Cushion for a racing quadcopter's battery. A metal plate shields the battery from screw heads, and one cushion at each end of that plate keeps the battery off the metal.

Datum: the plate's centre, x along its length.

- The plate is 64.5 x 50 mm with 4 mm corners. From 16.5 mm either side of the middle its long sides slope in, to 44.6 mm across at x = 11. Each end has a central vee, 14.4 mm wide and 10 mm deep between sharp corners, then rounded to 1 mm radius at the root and 3 mm at the mouth. Don't overhang it.
- Strap slots reach to x = 11.75 on both sides and must stay open. Four vents lie between them and reach to x = 17.7.
- The battery weighs 200 g and is 75 x 35 mm; a 40 g landing presses it on with 78 N.
- The cushion must stay on the plate when the battery is off.
- Wet grass and dust; 4,000 a year.

Soft, closed to water and easy to stick: self-adhesive EVA foam answers all three, and a steel-rule die cuts the whole outline in one stroke.

The pad is 5 mm thick. Its outer end follows the plate's corners and vee, set in 1 mm from the plate's ends, vee and long sides. Die-cut foam can be 0.5 mm out, and a pad stuck on by hand as much again, so up to 1 mm of a flush pad could hang over, catch and peel. Its inner edge is at x = 15, which leaves 3.25 mm to the strap slots. The strap can't drag on it, and the builder has room to thread it. The pad does cover the last 2.7 mm of each vent, about a tenth of the opening, and dust will gather on the bare adhesive there. Clearing the vents would cost a fifth of the foam under the battery, so the edge stays at 15.

Each pad is 16.25 mm long and 48 mm wide. The battery covers 35 mm of the width, or about 490 mm² a pad after the vee. A 40 g landing then presses with 78 / 980 = 0.08 MPa; how far the foam squashes at that is to be tested. The plate's two ends are alike, so the same pad, turned half round, fits the other end.

CAD program (build123d, mm):

```python
"""Protector pad. Self-adhesive EVA foam, one at each end of the protector."""

from build123d import *

PROTECTOR_L, PROTECTOR_W, PROTECTOR_R = 64.5, 50, 4
VEE_W, VEE_DEPTH, VEE_R, VEE_MOUTH_R = 14.4, 10, 1, 3
FOAM_T, FOAM_FROM, FOAM_R = 5, 15, 3
FOAM_INSET = 1  # inside the protector's edge: die-cutting and placing by hand can each be 0.5 out


def both_sides(half):
    """A row of (x, y, r) on the +y side, followed by its mirror image."""
    return half + [(x, -y, r) for x, y, r in reversed(half) if y]


def filleted_outline(corners):
    """A face through corners (x, y, fillet radius), anticlockwise."""
    with BuildSketch(mode=Mode.PRIVATE) as face:
        Polygon(*[(x, y) for x, y, _ in corners], align=None)
        for x, y, radius in corners:
            fillet(face.vertices().sort_by_distance((x, y))[0], radius)
    return face.sketch


def pad_end():
    """Corners of the pad's end on the +y side, from the root of its vee: the protector's end, set in all round."""
    end, side, vee = PROTECTOR_L / 2 - FOAM_INSET, PROTECTOR_W / 2 - FOAM_INSET, VEE_W / 2
    root = PROTECTOR_L / 2 - VEE_DEPTH - FOAM_INSET * Vector(VEE_DEPTH, vee).length / vee  # sets the vee's flanks in squarely
    mouth = (end - root) * vee / VEE_DEPTH
    return [(root, 0, VEE_R + FOAM_INSET), (end, mouth, VEE_MOUTH_R - FOAM_INSET), (end, side, PROTECTOR_R - FOAM_INSET)]


def pad_corners():
    return both_sides([*pad_end(), (FOAM_FROM, PROTECTOR_W / 2 - FOAM_INSET, FOAM_R)])


with BuildPart() as pad:
    extrude(filleted_outline(pad_corners()), FOAM_T)

result = pad.part
```
